This closed fist ends the right arm of a palm-sized toy robot and is what a child grips to pose it. The forearm offers a tenon 4.2 mm long which, measured from the arm's inner face and the wrist's centre line, lies from 1.2 to 5.2 mm outward and from 2.9 mm below to 6.5 mm above; its inner side is hollow, and its outer, top and bottom faces are whole. The fist, in another colour than the arm, must stay on for good under a 70 N pull; 200,000 are needed a year.

A separate colour and a permanent joint point to a moulded ABS fist bonded on the tenon. The socket leaves 0.05 mm all round for the bond and 0.4 mm at the end, so the fist always seats on the forearm. The three whole faces give about 73 mm², so a straight 70 N pull is about 1 MPa in the bond. That is to be tested, since it depends on how well the joint is filled.

The fist is 8.2 mm wide, or 9.1 over a plate on its outer side, 10.7 mm high and 8 mm long. The tenon rises above that block, so the thumb, which reaches 8 mm above the centre line, closes over it and leaves about 1.4 mm of wall.

Three grooves 0.55 mm deep make four fingers and run on over the bevelled knuckles. Behind the fingers the socket goes deeper, to 6.3 mm, so the front does not become a thick lump that sinks. A solid outer side would be one too: 2.9 mm thick beside the socket and 3.8 mm under the plate, against 1.1 mm on the inner side, it would sink. So a pocket cores it from the wrist end, from 6.3 to 7.5 mm outward and from 4 mm below to 4 mm above the centre line, which leaves about 1 mm beside the socket and 1.5 mm under the plate. Its floor slants with the knuckles, 1.4 mm behind them, and so lies 4 to 5.5 mm deep; a flat floor at 4 mm would leave 3 mm beside the deeper part of the socket. The pocket's mouth stays open beside the forearm, where it is seen from behind. The underside is 2.4 mm thick, too little for a pocket between two walls of 1 mm, and may sink slightly; the first mouldings will show.

The model, in CadQuery:

```python
"""Right fist."""

import cadquery as cq
from math import radians, tan

DRAFT = 1
FINE_DRAFT = 0.5  # ribs, bosses and bores
TENON_X, TENON_Z, TENON_L, GLUE = (1.2, 5.2), (-2.9, 6.5), 4.2, 0.05
FIST_W, FIST_H, FIST_L, KNUCKLE = 8.2, 10.7, 8, 2.1
FINGERS, FINGER_GROOVE = 4, 0.55
THUMB_W, THUMB_Z, THUMB_L, THUMB_BEVEL = 6.2, 8, 6.6, 1.1
PLATE_X, PLATE_H, PLATE_L = 9.1, 9, 4.6
CORE_X, CORE_Z, CORE_L, CORE_FLOOR = (6.3, 7.5), 4, 5.6, 1.4  # the pocket in the outer side, and the wall it leaves behind the knuckles
FAR = 25


def drawn(x0, x1, z0, z1, start, end, draft=DRAFT, radius=0):
    """A rectangle drawn from start to end toward -y, narrowing by the draft."""
    sketch = cq.Sketch().rect(x1 - x0, z1 - z0)
    if radius:
        sketch = sketch.vertices().fillet(radius).reset()
    return (
        cq.Workplane("XZ", origin=((x0 + x1) / 2, -start, (z0 + z1) / 2))
        .placeSketch(sketch)
        .extrude(end - start, taper=draft)
    )


def flared(x0, x1, z0, z1, start, end):
    """The same, widening from its true size at start."""
    by = abs(end - start) * tan(radians(FINE_DRAFT))
    return drawn(x0 - by, x1 + by, z0 - by, z1 + by, end, start, FINE_DRAFT)


def beyond(plane, offset=0):
    """A block that fills the space in front of a plane."""
    return cq.Workplane(plane).workplane(offset=offset).rect(2 * FAR, 2 * FAR).extrude(FAR)


def fist_socket():
    (x0, x1), (z0, z1) = TENON_X, TENON_Z
    mouth = flared(x0 - GLUE, x1 + GLUE, z0 - GLUE, z1 + GLUE, TENON_L + 0.4, -1)
    return mouth.union(flared(x0 + 0.1, x1 - 0.1, z0 + 0.1, FIST_H / 2 - 1.6, FIST_L - 1.7, 1))


def make_left_fist():
    corner = (FIST_W - KNUCKLE, -FIST_L, 0)
    knuckle = cq.Plane(origin=corner, xDir=(0, 0, 1), normal=(1, -0.8, 0))
    along = cq.Plane(origin=corner, xDir=(1, -0.8, 0), normal=(-0.8, -1, 0))

    fist = (
        drawn(0, FIST_W, -FIST_H / 2, FIST_H / 2, 0, FIST_L, radius=0.5)
        .faces("<Y").edges().fillet(0.4)
        .cut(beyond(knuckle))
    )

    for k in range(1, FINGERS):  # grooves between the fingers, over the front and the knuckles
        z, deep = FIST_H * (k / FINGERS - 0.5), FINGER_GROOVE
        fist = fist.cut(
            cq.Workplane("YZ", origin=(-1, 0, 0))
            .polyline([(-FIST_L - deep, z - 2 * deep), (deep - FIST_L, z), (-FIST_L - deep, z + 2 * deep)])
            .close()
            .extrude(FAR + 1)
        )
        fist = fist.cut(
            cq.Workplane(along)
            .polyline([(deep, z - 2 * deep), (-deep, z), (deep, z + 2 * deep)])
            .close()
            .extrude(5, both=True)
        )

    bevel = cq.Plane(origin=(0, THUMB_BEVEL - THUMB_L, THUMB_Z), xDir=(1, 0, 0), normal=(0, -1, 1))
    thumb = (
        drawn(0.03, THUMB_W, FIST_H / 2 - 1, THUMB_Z, 0, THUMB_L, radius=0.5)
        .faces("<Y").edges().chamfer(0.3)
        .cut(beyond(bevel))
    )
    plate = drawn(FIST_W - 1, PLATE_X, -PLATE_H / 2, PLATE_H / 2, 0, PLATE_L, radius=0.3)

    # keeps the outer side from sinking; its floor slants with the knuckles
    core = flared(*CORE_X, -CORE_Z, CORE_Z, CORE_L, -1).cut(beyond(knuckle, -CORE_FLOOR))

    return fist.union(thumb).union(plate).cut(fist_socket()).cut(core)


result = make_left_fist().mirror("YZ")
```
